In a pallet truck's lifting carriage each fork's heel has two upright cheeks, 160 mm apart, that hold a crank between them. Design the inner one; 300 a year. Measure forward from the heel's steel back plate and up from the floor, forks lowered. The crank's 20 mm pin sits 70 mm forward at height 88 and pushes this cheek forward with 19 kN. A retaining ring on the crank, 24 mm across, must be fitted through the cheek at the point 68 mm forward and 48 up, which it lines up with when the forks are raised 90 mm. A steel tube, 30 deep and 80 high, runs through against the back plate from height 84. A crown plate rests on top at 626; the fork's underside is at 25. Two thin leads in a grommet for a 14 mm hole pass 14 mm forward at 185, and a sensor magnet takes two M4 screws 65 mm forward at 402 and 418. A fixed wall stands 95 mm forward. Keep it light.

The cheek is a flat web, welded to back plate, tube and crown, so I laser-cut it from S355. It is 92 mm deep, which leaves 3 mm to the fixed wall, and 601 high.

The pin pushes towards the free front edge, 12 mm from its hole. At 8 mm thickness the shear there is 19,000 / (2 × 12 × 8) = 99 MPa, and the pressure in the hole 19,000 / (20 × 8) = 119 MPa. Only this hole is reamed, in line with the other cheek's, and chamfered on both sides.

A 30 mm hole gives the retaining ring 3 mm all round. A notch 30.2 deep and 80.4 high lets the tube run through unbroken. Higher up the web has less to do, so two windows 46 mm wide save about 0.8 kg. The grommet's hole and the magnet's holes lie in the material left round them. The lower front corner is R15.

The model, in FreeCAD:

```python
"""Inner cheek, lying flat: x is 0 at the back plate and negative forward, y is the height above the floor.

Constants that end in _Y count from the truck's nose.
"""

import math
import FreeCAD as App
import Part
from FreeCAD import Vector

LADDER_Y = 282
TUBE_D = 50
REAR_Y = LADDER_Y + TUBE_D
WALL_T = 3
RAIL_W = 60
GUIDE_Y = REAR_Y + WALL_T + RAIL_W / 2
LIFT = 90
FORK_H = 65
FORK_TOP = 90
HEEL_Y = 430
GROMMET_HOLE = 14
CHEEK_T = 8
CHEEK_D = 92
CROWN_Z = 626
BEAM_D = 30
BEAM_H = 80
BEAM_R = 5
BEAM_Z = 84
CHEEK_WINDOWS = [(160, 295), (140, 515)]
PIN_D = 20
PIN_ACCESS_D = 30
LONG_ARM = 170
SHORT_ARM = 40
CRANK_PHASE = 26
ROCKER_Z = 33
CRANK_Y = 360
CRANK_Z = 88
ROLLER_D = 80
ROLLER_RISE = ROLLER_D / 2 - ROCKER_Z
MAGNET_Z = 410
MAGNET_BOLTS = 16
CROSS_HOLE = (HEEL_Y - 14, 185)


def arm_angle(lift):
    """How many degrees the crank's long arm points down with the forks raised that far."""
    return math.degrees(math.asin((lift - ROLLER_RISE) / LONG_ARM))


CLEAR = {3: 3.4, 4: 4.5, 5: 5.5, 6: 6.6, 8: 9, 10: 11}  # ISO 273
LEAD_IN = 0.5
SIDES = (-1, 1)


def polar(r, angle, x=0, y=0):
    return x + r * math.cos(math.radians(angle)), y + r * math.sin(math.radians(angle))


def hole(d, x, y):
    return Part.makeCylinder(d / 2, CHEEK_T, Vector(x, y, 0))


def window(w, h, r, x, y):
    box = Part.makeBox(w, h, CHEEK_T, Vector(x - w / 2, y - h / 2, 0))
    return box.makeFillet(r, [e for e in box.Edges if e.BoundBox.ZLength > CHEEK_T / 2])


def lead_in(d, mouth, direction):
    """Chamfers the mouth of a bore that runs in that direction."""
    return Part.makeCone(d / 2 + LEAD_IN, d / 2, LEAD_IN, mouth, direction)


def pin_seat(t, x, y, d=PIN_D):
    """Hole for a pin through a plate of that thickness, chamfered on both sides."""
    return [
        Part.makeCylinder(d / 2, t, Vector(x, y, 0)),
        lead_in(d, Vector(x, y, 0), Vector(0, 0, 1)),
        lead_in(d, Vector(x, y, t), Vector(0, 0, -1)),
    ]


def cheek():
    """The cheek's outline, with the hole for fitting the retaining ring; the two line up with the forks raised by LIFT."""
    eye = polar(SHORT_ARM, 270 - CRANK_PHASE + arm_angle(LIFT), CRANK_Y - HEEL_Y, CRANK_Z)
    bottom = FORK_TOP - FORK_H
    r = 15
    start = Vector(-CHEEK_D, bottom + r, 0)
    middle = Vector(*polar(r, 225, -CHEEK_D + r, bottom + r), 0)
    end = Vector(-CHEEK_D + r, bottom, 0)
    sides = Part.makePolygon([end, Vector(0, bottom, 0), Vector(0, CROWN_Z, 0), Vector(-CHEEK_D, CROWN_Z, 0), start])
    corner = Part.Arc(start, middle, end).toShape()
    outline = Part.Face(Part.Wire(sides.Edges + [corner]))
    ring = Part.makeCircle(PIN_ACCESS_D / 2, Vector(*eye, 0))
    return outline.cut(Part.Face(Part.Wire([ring])))


cuts = [window(2 * BEAM_D + 0.4, BEAM_H + 0.4, BEAM_R, 0, BEAM_Z + BEAM_H / 2)]
for height, z in CHEEK_WINDOWS:
    cuts.append(window(CHEEK_D / 2, height, 20, -CHEEK_D / 2 + 5, z))
cuts.append(hole(GROMMET_HOLE, CROSS_HOLE[0] - HEEL_Y, CROSS_HOLE[1]))
for s in SIDES:
    cuts.append(hole(CLEAR[4], GUIDE_Y - HEEL_Y, MAGNET_Z + s * MAGNET_BOLTS / 2))
cuts += pin_seat(CHEEK_T, CRANK_Y - HEEL_Y, CRANK_Z)

result = cheek().extrude(Vector(0, 0, CHEEK_T)).cut(cuts).removeSplitter()
Part.show(result)
```
